Small wheel that moves air over the windings of a 40 W fan motor inside a boiler's air chamber.

- Datum: the shoulder on the motor's free shaft end. Beyond it the shaft is 5 mm across, flatted to 4.5 mm, for 13 mm.
- On the motor's side, a bearing cover 16 mm across ends 8 mm from the shoulder.
- On the other side there are 37 mm from the shoulder to the chamber's cover.
- A push-on spring washer, 0.3 mm thick, goes on the shaft last.
- 2,500 rpm, for thousands of hours, in warm air.
- 20,000 a year.

The motor needs a steady draught, not pressure, so straight radial blades will do. Six of them, 1.8 mm thick, stand on a disc of 56 mm.

The disc is on the outer side and the blades look at the motor. Air is therefore drawn off the motor, in round the hub, and thrown outward. The blades begin at radius 9, clear of the 9.6 mm hub, which leaves that way in open. They end 7 mm short of the bearing cover.

The hub is 9 mm long and stops on the shoulder, with 4 mm of shaft left for the spring washer. Its bore is 0.05 mm under the shaft's size and has the flat, so it grips and can't slip round.

Glass-filled PA6 keeps its shape in the warmth. Blades and hub all point one way, so a simple two-part mould makes it.

The part in FreeCAD (millimetres):

```python
"""Motor cooler. The disc's outer face is z = 0 and z runs toward the motor; the shaft's shoulder is at z = 9."""

from math import radians, tan

import FreeCAD as App
import Part
from FreeCAD import Vector

COOLER_R = 28
COOLER_BLADES = 6
COOLER_HUB = 9
SHAFT_D = 5
SHAFT_FLAT = 4.5


def lean(height, angle):
    return height * tan(radians(angle))


def shaft_bore(d, flat, z0, z1):
    beyond_flat = Part.makeBox(2 * d, d, z1 - z0, Vector(-d, flat - d / 2, z0))
    return Part.makeCylinder(d / 2, z1 - z0, Vector(0, 0, z0)).cut(beyond_flat)


disc = COOLER_R
tip = COOLER_R - 0.5
root = 9
count = COOLER_BLADES
high = 10
hub = COOLER_HUB

wheel = Part.makeCone(disc - lean(2, 1), disc, 2).fuse(
    Part.makeCone(4.8, 4.8 - lean(hub - 2, 1), hub - 2, Vector(0, 0, 2))
)

# The wedge narrows along y, so it is turned up to stand on the disc
draft = lean(high - 2, 0.6)
blade = Part.makeWedge(
    root, 2, -0.9, -0.9 + draft, root + draft,
    tip, high, 0.9, 0.9 - draft, tip - draft,
)
blade.rotate(Vector(0, 0, 0), Vector(1, 0, 0), 90)
blades = [
    blade.rotated(Vector(0, 0, 0), Vector(0, 0, 1), i * 360 / count)
    for i in range(count)
]

result = wheel.multiFuse(blades).cut(shaft_bore(SHAFT_D - 0.05, SHAFT_FLAT - 0.03, 0, hub)).removeSplitter()
Part.show(result)
```
